An overhead rail for a feed wagon hangs from the roof steel on upright 40 mm square tubes with 3 mm walls, and this part joins each end of a tube to the steel above or the rail below. The rail's flange is 73 mm wide. Measured from the tube's axis, its four 9 mm holes lie 60 mm each way along the rail and 21 mm each way across it, and the roof steel is drilled alike. With the wagon against its end stop, one joint takes 7.5 kN of pull and 320 N·m of bending along the rail. The barn is damp and smells of ammonia; 120 are needed a year.

The joint has to spread a small tube's load to four bolts without standing wider than the flange. A flat plate of S235 does this: laser cut, welded to the tube and powder coated with it.

It measures 160 × 73 mm, flush with the flange, which leaves 20 mm from the bolt centres to the ends. The bolts stand 40 mm outside the tube's faces, and that lever sets the thickness. The worse pair of bolts carries 7.5/2 + 320/120 = 6.4 kN. At the tube's face this gives 6400 × 40/(73 × 12.7²/6) = 131 MPa, so 12.7 mm plate keeps a factor of 1.8 to yield.

A 14 mm hole in the middle vents the tube, which would otherwise be closed at both ends during welding and baking. The corners are rounded to 6 mm.

The model, in FreeCAD:

```python
"""Hanger plate."""

import FreeCAD as App
import Part
from FreeCAD import Vector

THICK = 12.7
CLEAR = {3: 3.2, 5: 5.5, 6: 6.6, 8: 9, 10: 11, 12: 13, 16: 16.5, 22: 22.5, 40: 40.5}
RAIL_W = 73
RAIL_GAUGE = 42
HANGER_PLATE, HANGER_BOLTS = 160, 120
BOTH = (-1, 1)


def corners(width, height):
    return [(u * width / 2, v * height / 2) for u in BOTH for v in BOTH]


def holes(shape, centres, diameter):
    """Holes through the plate."""
    tools = [Part.makeCylinder(diameter / 2, THICK + 2, Vector(x, y, -1)) for x, y in centres]
    return shape.cut(tools)


vent = 14
plate = Part.makeBox(HANGER_PLATE, RAIL_W, THICK, Vector(-HANGER_PLATE / 2, -RAIL_W / 2, 0))
upright = [e for e in plate.Edges if abs(e.BoundBox.ZLength - THICK) < 0.01]
plate = plate.makeFillet(6, upright)
plate = holes(plate, corners(HANGER_BOLTS, RAIL_GAUGE), CLEAR[8])
plate = holes(plate, [(0, 0)], vent)

result = plate
Part.show(result)
```
